Each gripper needs two soft stops, one on either side of its piston, and I want a single part for both: 10,000 a year.

The lower one holds on to a stud under the piston: an 8 mm neck 1 mm long, then an 8.8 mm head 0.5 mm long. The upper one sits round a 7.96 mm rod, on an 18 mm disc. Measured from its seat, each must meet its landing face at 2 mm. One landing is a plain plug, the other has an 8.2 mm hole for the rod.

The bore is 20 mm. Air enters through 1 mm holes in its wall, centred 1.3 mm from the lower landing and 0.7 mm from the upper, so it must get past the stop and start the piston while the stop is still lying on its landing.

Up to 251 N rests on it at 8 bar, after impacts estimated at 0.09 J, in greasy air at 5 to 50 °C.

The part must stretch over a stud, spring back and take repeated blows in grease. TPU does all three, and at 10,000 a year it is injection moulded, gated at the rim.

It is a ring 17 mm in diameter and 2 mm thick. The 1.5 mm left around it lets air from the wall holes pass. Four vents, 1.5 mm wide and 0.5 mm deep, cross the landing face from rim to recess. Air gets under the ring through them while it lies on its stop, so the pressure acts on the face at once.

The hole is 7.6 mm, smaller than both stud neck and rod, so the ring grips either one. It is held by a 1 mm lip; beyond that a 9.4 mm recess makes room for the stud's head. A 0.4 mm lead-in eases it on.

The landing face is about 135 mm² without the vents, so 251 N gives 1.9 MPa.

The part in FreeCAD (millimetres):

```python
"""Buffer."""

import FreeCAD as App
import Part
from FreeCAD import Vector

BUFFER_D, BUFFER_H, BUFFER_BORE, BUFFER_RECESS_D, BUFFER_LIP = 17, 2, 7.6, 9.4, 1
BUFFER_LEAD, VENT_W, VENT_DEPTH = 0.4, 1.5, 0.5  # the vents let air under a buffer that lies on its stop


def disc(d, z, h):
    """A round feature on the z axis of the piece being built."""
    return Part.makeCylinder(d / 2, h, Vector(0, 0, z))


def rim(shape, d, z):
    """The circular edge of that diameter at that height."""
    return [e for e in shape.Edges if isinstance(e.Curve, Part.Circle)
            and abs(2 * e.Curve.Radius - d) < 1e-4 and (e.Curve.Center - Vector(0, 0, z)).Length < 1e-4]


buffer = disc(BUFFER_D, 0, BUFFER_H).cut(disc(BUFFER_BORE, 0, BUFFER_H))
buffer = buffer.makeChamfer(BUFFER_LEAD, rim(buffer, BUFFER_BORE, 0))
buffer = buffer.cut(disc(BUFFER_RECESS_D, BUFFER_LIP, BUFFER_H))
vent = Part.makeBox(BUFFER_D / 2, VENT_W, VENT_DEPTH,
                    Vector(BUFFER_D / 4, -VENT_W / 2, BUFFER_H - VENT_DEPTH))
for angle in (45, 135, 225, 315):
    buffer = buffer.cut(vent.rotated(Vector(0, 0, 0), Vector(0, 0, 1), angle))

result = buffer
Part.show(result)
```
